A sampling needle rinses itself in solvent vials, and this piece holds at least four of them, each 22.5 mm across and 46 high, with a drain under each and a way past it for a 3 mm tube. It hangs under an 8 mm wide foot, flat at z = 0, whose M4 threads lie at y = 0 and 48, with y from the beam's front face, positive to the back; the needle reaches only from y = -58 to -268, and the nearest neighbour is 50 mm from the middle plane. A stalled needle presses down with 35 N, solvent gets spilt, and 800 a year are wanted.

All vials must stand in front of the beam while the screws are behind them, so I make one bar, 32 by 32 mm, from y = -190 to 62.

Five wells of 23 mm stand at 27 mm pitch, from y = -61 to -169, with 4 mm between them. They are 29 deep, and a 6 mm drain goes through the 3 mm floor. The row lies 2.5 mm off the middle; that leaves 2 mm of wall on one side and room on the other for a 3.5 mm tube hole by each well.

Behind the wells the bar is hollowed from below, under a 4 mm deck with 3 mm walls. This saves about 0.2 kg and lets the screws go up into the foot.

At the front well, 35 N bends the hollow part with 5.9 N m at the front screw, about 4 MPa. It is milled from 6061 and painted; the paint has to be tried with the solvents.

The part in build123d (millimetres):

```python
"""Wash rack. A closed bar with five wells, each with a hole for a tube beside it; it is hollow under the hanger."""

from build123d import *

CLEAR = {2.5: 2.9, 3: 3.4, 4: 4.5, 5: 5.5}
WELL_D = 23
WASH_W = 32
WASH_H = 32
WASH_WALL = 3
WASH_DECK = 4
WASH_Y = (-190, 62)
WASH_FOOT = (0, 48)
WASH_PLACES, WASH_DRAIN, WASH_TUBE_D = [(2.5, -61 - 27 * k) for k in range(5)], 6, 3.5
CUT = Mode.SUBTRACT
BELOW = (Align.CENTER, Align.CENTER, Align.MAX)
WAYS = {"+x": (1, 0, 0), "-x": (-1, 0, 0), "+y": (0, 1, 0), "-y": (0, -1, 0), "+z": (0, 0, 1), "-z": (0, 0, -1)}


def on(face, level, points):
    """Seats on the face that looks toward `face` at `level`; points give the other two coordinates."""
    k = "xyz".index(face[1])
    return [Location(Plane((*p[:k], level, *p[k:]), z_dir=WAYS[face])) for p in points]


def panel(u0, u1, v0, v1, r=0, mode=Mode.ADD):
    with Locations(((u0 + u1) / 2, (v0 + v1) / 2)):
        if r:
            RectangleRounded(abs(u1 - u0), abs(v1 - v0), r, mode=mode)
        else:
            Rectangle(abs(u1 - u0), abs(v1 - v0), mode=mode)


def drill(seats, d, depth):
    with Locations(seats):
        Cylinder(d / 2, depth, align=BELOW, mode=CUT)


(front, back), half = WASH_Y, WASH_W / 2
with BuildPart() as body:
    with BuildSketch():
        panel(-half, half, front, back, 2)
    extrude(amount=-WASH_H)
    chamfer(body.faces().sort_by(Axis.Z)[-1].edges(), 1)
    with BuildSketch(Plane.XY.offset(-WASH_DECK)):
        panel(WASH_WALL - half, half - WASH_WALL, WASH_PLACES[0][1] + WELL_D / 2 + WASH_WALL, back - WASH_WALL, 6.5)
    extrude(amount=-WASH_H, mode=CUT)
    drill(on("+z", 0, WASH_PLACES), WELL_D, WASH_H - WASH_WALL)  # 10 ml vials, 22.5 across
    drill(on("-z", -WASH_H, WASH_PLACES), WASH_DRAIN, WASH_WALL)
    drill(on("+z", 0, [(x - 13.5, y - 9) for x, y in WASH_PLACES]), WASH_TUBE_D, WASH_H)
    drill(on("+z", 0, [(0, y) for y in WASH_FOOT]), CLEAR[4], WASH_DECK)

result = body.part
```
